Inside a robot's thigh, just above the knee, something must hold the two ABS cover halves to the steel post. Zero is the post's axis.

The post is 31.75 mm square, its corners rounded to 2.5 mm. At this height it has a 4 mm hole in its front wall and an 8 mm hole behind, so a 3.5 x 13 mm tapping screw can be driven forward from inside, through the 1.5 mm wall. The covers are 3 mm thick and together form a rounded section, 70 mm to each side and 72 mm to front and back on the outside. They widen upwards, in front and behind by about 0.1 mm per mm of height. The front half goes on first, from the front, with this part already in it for good. The back half must come off for service: it has 4 mm holes 27 mm to either side of its middle, for the same screws.

A guest may push on the cover with 65 N. 300 a year.

The part has to follow the covers' inside, grip the post and offer thread to three screws. I cut it on a router from 8 mm ABS plate, as a laser would melt plate this thick and give off poisonous fumes. The cutter is 4 mm at most: the 2 mm radii that it leaves in the slot's corners clear the post's. The same plastic as the covers bonds well to the front half, and 8 mm leaves 2.6 mm on each side of the 2.8 mm pilot hole for the post's screw. The back cover's two pilot holes run square to its skin, so they lean 19° towards the middle and 5° upwards. That leaves only 1.3 mm of plate above their inner ends, so they must be drilled in a jig set to both angles.

The rim keeps 0.15 mm off the covers at its lower edge. It is cut square while the covers widen, so the gap grows to between 0.7 and 0.9 mm at the upper edge. A solvent can't bridge that; the bond needs a gap-filling two-part acrylic adhesive. A slot 32.15 mm wide, open at the back, lets the part slide onto the post from the front with 0.2 mm of play on each side.

A bar 17 mm deep lies against the post's front, and its pilot hole runs in 14 mm, past the screw's tip. Beside the slot, two 12 mm fingers run back to the rim; the back cover's screws bite there. The rest is a band about 14 mm wide and a 12 mm rib in front, with windows between them to save weight.

CAD program (build123d, mm):

```python
"""Knee former. x and y run from the post's axis, with the front at -y; z is the height above the floor, and the plate lies at 544 to 552.
Tables and branches for other parts of the robot don't shape it."""

import math
from bisect import bisect
from functools import cache
from build123d import *

SIDES = LEFT, RIGHT = (-1, 1)  # along x
FRONT, BACK = -1, 1  # along y
CUT = Mode.SUBTRACT
POST = 31.75
ARM = 19.05
TUBE_WALL = 1.5
TAPPING_PILOT = 2.8
WALL = 3
BOND = 0.15
DRAFT = math.tan(math.radians(2))
QUARTER = 10
SHIN = ((220, 66, 66, 66, 2.3), (258, 68.5, 68, 68, 2.3), (310, 74, 71, 71, 2.3), (380, 77, 73, 73, 2.3), (440, 75, 72, 72, 2.3),
        (480, 71, 70, 70, 2.3), (505, 67, 67, 67, 2.3), (524, 63, 64, 64, 2.3), (548, 60, 61, 61, 2.3))
THIGH = ((508, 68, 69, 69, 2.3), (545, 70, 72, 72, 2.3), (600, 75, 78, 78, 2.3), (650, 80, 84, 84, 2.3), (705, 84, 88, 88, 2.3),
         (760, 84, 91, 91, 2.3), (820, 80, 89, 89, 2.3), (852, 77, 86, 86, 2.3))
PELVIS = ((717, 30, 50, 50, 3), (724, 42, 76, 76, 3), (745, 47, 94, 94, 3.2), (790, 55, 101, 101, 3.2), (832, 72, 102, 102, 3.2),
          (858, 104, 102, 102, 3), (872, 134, 102, 102, 2.8), (884, 147, 102, 102, 2.8), (898, 151, 102, 102, 2.8), (916, 152, 102, 102, 2.8))
TORSO = ((868, 157, 107, 107, 2.8), (930, 157, 107, 106, 2.8), (985, 158, 112, 105, 2.8), (1040, 163, 121, 106, 2.9), (1100, 173, 128, 109, 3),
         (1160, 177, 128, 110, 3.2), (1208, 177, 119, 105, 3.2), (1236, 171, 106, 96, 3), (1256, 149, 90, 84, 2.7), (1273, 110, 75, 71, 2.3), (1283, 62, 62, 62, 2))
HEAD = ((1325, 61, 61, 61, 2), (1337, 80, 78, 74, 2.6), (1352, 99, 89, 86, 3.5), (1372, 108, 94, 96, 4), (1400, 111, 96, 103, 4.2), (1440, 112, 97, 106, 4.2),
        (1480, 111, 95, 103, 4), (1508, 107, 90, 96, 3.6), (1526, 97, 80, 84, 3), (1539, 76, 62, 64, 2.6), (1547, 30, 22, 22, 2.3))
UPPER_ARM = ((900, 38, 38, 38, 2), (1010, 38, 38, 38, 2), (1120, 38, 38, 38, 2))
FOREARM = ((-36, 11, 9, 9, 2.4), (-30, 21, 20, 20, 2.6), (-17, 25, 31, 31, 2.8), (2, 25.5, 36, 36, 2.8), (30, 26, 38, 38, 2.8), (55, 33, 39, 39, 2.5),
           (88, 39, 39, 39, 2.2), (130, 38, 37, 37, 2.2), (175, 32, 32, 32, 2.1), (218, 27, 27, 27, 2))  # from the elbow; front is its top
CALF_FLAT, CALF_FLAT_Z = 2.6, 388  # oval flats at 45 degrees
EAR_Z = 1436
FORMER_T, FORMER_BAND, FORMER_BAR, FORMER_FINGER, FORMER_PLAY = 8, 14, 17, 12, 0.2
FORMERS = {"Ankle": (SHIN, 356, POST, 22), "Calf": (SHIN, 430, POST, 22), "Knee": (THIGH, 548, POST, 23), "Thigh": (THIGH, 684, POST, 21),
           "Pelvis": (PELVIS, 828, POST, 26), "Waist": (TORSO, 908, POST, 46), "Chest": (TORSO, 1140, POST, 57), "Head": (HEAD, EAR_Z, POST, 73),
           "Upper arm": (UPPER_ARM, 1012, ARM, 35), "Elbow": (FOREARM, 92, ARM, 35), "Wrist": (FOREARM, 140, ARM, 35)}
DISPLAY = (174, 136, 6)
DISPLAY_Y = -63
BRACKET_Y = DISPLAY_Y + DISPLAY[2]


@cache
def flowing(rows):
    """The rows every half millimetre, on curves that pass through them and never overshoot."""
    steps = [math.hypot(b[0] - a[0], max(abs(v - u) for u, v in zip(a[1:4], b[1:4]))) for a, b in zip(rows, rows[1:])]
    rates = [[(v - u) / h for u, v in zip(a, b)] for a, b, h in zip(rows, rows[1:], steps)]
    slopes = [rates[0], *([2 * p * q / (p + q) if p * q > 0 else 0 for p, q in zip(a, b)] for a, b in zip(rates, rates[1:])), rates[-1]]
    fine = []
    for k, h in enumerate(steps):
        for t in (i / round(2 * h) for i in range(round(2 * h))):
            fine.append([(1 + 2 * t) * (1 - t) ** 2 * a + t * (1 - t) ** 2 * h * p + t * t * (3 - 2 * t) * b + t * t * (t - 1) * h * q
                         for a, b, p, q in zip(rows[k], rows[k + 1], slopes[k], slopes[k + 1])])
    return fine + [list(rows[-1])]


def row_at(rows, z):
    fine = flowing(rows)
    k = min(max(bisect([r[0] for r in fine], z), 1), len(fine) - 1)
    return [u + (v - u) * (z - fine[k - 1][0]) / (fine[k][0] - fine[k - 1][0]) for u, v in zip(fine[k - 1], fine[k])]


def spot(row, side, angle):
    """A point of a section, angle degrees from the middle of its front or back, and the outward direction there."""
    a, b, n = row[1], row[2 if side == FRONT else 3], row[4]
    s, c = abs(math.sin(math.radians(angle))), abs(math.cos(math.radians(angle)))
    u, v = (w * (s ** n + c ** n) ** (-1 / n) for w in (s, c))
    half = a - DRAFT * b * v
    out = Vector(math.copysign(b * u ** (n - 1), angle), side * (half * v ** (n - 1) + DRAFT * b * u ** n)).normalized()
    return Vector(math.copysign(half * u, angle), side * b * v, row[0]), out


def outline(rows, z, side, inset=0.0):
    """Half a section at height z, from seam to seam, of the surface that lies inset under the skin."""
    near = [(r, math.sqrt(inset ** 2 - (r[0] - z) ** 2)) for r in flowing(rows) if abs(r[0] - z) < inset]
    row, points = row_at(rows, z), []
    for k in range(QUARTER, -1, -1):
        at, out = spot(row, side, 90 * k / QUARTER)
        sink = max([inset] + [reach + (at - spot(r, side, 90 * k / QUARTER)[0]).dot(out) for r, reach in near])
        points.append(at - (Vector(sink / out.X, 0) if k == QUARTER else out * sink))
    return points + [Vector(-p.X, p.Y, z) for p in points[-2::-1]]


def seat(rows, side, angle, z, proud=0.1):
    """Where a screw or plug sits on a skin, square to it."""
    at, out = spot(row_at(rows, z), side, angle)
    climb = spot(row_at(rows, z + 1), side, angle)[0] - spot(row_at(rows, z - 1), side, angle)[0]
    normal = Vector(out.X, out.Y, -climb.dot(out) / climb.Z).normalized()
    return facing(at + normal * proud, normal)


def section(rows, z, inset, thickness=0.0):
    """The largest face that a plate of that thickness can have at height z, inset under the skin."""
    points = []
    for side in (FRONT, BACK):
        low, high = (outline(rows, z + way * thickness / 2, side, inset) for way in (-1, 1))
        points += [min(Vector(p.X, p.Y), Vector(q.X, q.Y), key=abs) for p, q in zip(low, high)][::side][:-1]
    return Face(Wire([Edge.make_spline(points, periodic=True)]))


def facing(at, way):
    return Plane(at, z_dir=way).location


def block(x, y, z):
    """A box between two values on each axis."""
    return Solid.make_box(*(abs(b - a) for a, b in (x, y, z)), Plane((min(x), min(y), min(z))))


def spun(profile):
    """The face that a round piece is revolved from, as (diameter, height) corners."""
    return Plane.XZ * Face(Wire.make_polygon([(d / 2, z) for d, z in profile]))


def bores(places, d, depth=None):
    """Through holes in a wall, or pilot holes with a drill's point, at the seats of their screws."""
    profile = [(0, 6), (d, 6), (d, -depth), (0, -depth - 0.3 * d)] if depth else [(0, 8), (d, 8), (d, -12), (0, -12)]
    return [place * Solid.revolve(spun(profile), 360, Axis.Z) for place in places]


def shell_seats(name, side=BACK):
    rows, z, _, angle = FORMERS[name]
    return [seat(rows, side, way * angle, z, 0.24 if rows == HEAD else 0.1) for way in SIDES]


def grip(tube):
    """What a former's screw passes through: the whole of an arm tube, or the front wall of a post, which it enters by a hole behind."""
    return TUBE_WALL if tube == POST else tube


def frame_seat(name):
    _, z, tube, _ = FORMERS[name]
    return facing((0, grip(tube) - tube / 2, z), (0, 1, 0))


def calf_flats(inset=0.0):
    """What is pared off the four diagonals of a calf."""
    places = [spot(row_at(SHIN, CALF_FLAT_Z), side, way * 45) for side in (FRONT, BACK) for way in SIDES]
    return [facing(at - out * (CALF_FLAT + inset), out) * block((-200, 200), (-200, 200), (0, 30)) for at, out in places]


def former_seats(name):
    """The screws that go into a former's edge, each with the depth of its pilot hole."""
    seats = shell_seats(name) + (shell_seats(name, FRONT) if name == "Head" else [])
    return [(place, 14) for place in seats] + [(frame_seat(name), grip(FORMERS[name][2]) + 14)]


@cache
def make_former(name):
    """Bonded into a front half; its slot slides over the tube, and the back half is screwed to its horns."""
    rows, z, tube, _ = FORMERS[name]
    slot, bar = tube / 2 + FORMER_PLAY, -tube / 2 - FORMER_BAR
    with BuildSketch() as windows:
        if tube == POST:
            add(section(rows, z, WALL + FORMER_BAND))
            with Locations((0, bar)):
                Rectangle(600, FORMER_BAR, align=(Align.CENTER, Align.MIN), mode=CUT)
                Rectangle(2 * (slot + FORMER_FINGER), 300 if rows in (SHIN, THIGH, PELVIS) else FORMER_BAR + tube, align=(Align.CENTER, Align.MIN), mode=CUT)
            Rectangle(FORMER_FINGER, 600, mode=CUT)
        with Locations((0, -tube / 2)):
            Rectangle(2 * slot, 300, align=(Align.CENTER, Align.MIN))
        if rows in (TORSO, HEAD):  # open behind, for the tablet and the leads
            with Locations((0, tube / 2)):
                Rectangle(2 * abs(shell_seats(name)[0].position.X) - 36, 300, align=(Align.CENTER, Align.MIN))
        if rows == HEAD:  # open in front, for the display
            with Locations((0, BRACKET_Y + 8)):
                Rectangle(600, 300, align=(Align.CENTER, Align.MAX))
    with BuildPart() as former:
        with BuildSketch(Plane.XY.offset(z - FORMER_T / 2)):
            add(section(rows, z, WALL + BOND, FORMER_T))
            add(windows.sketch, mode=CUT)
        extrude(amount=FORMER_T)
        if rows == SHIN:
            add(calf_flats(WALL + BOND), mode=CUT)
        for place, depth in former_seats(name):
            add(bores([place], TAPPING_PILOT, depth), mode=CUT)
    return former.part


result = make_former('Knee')
```
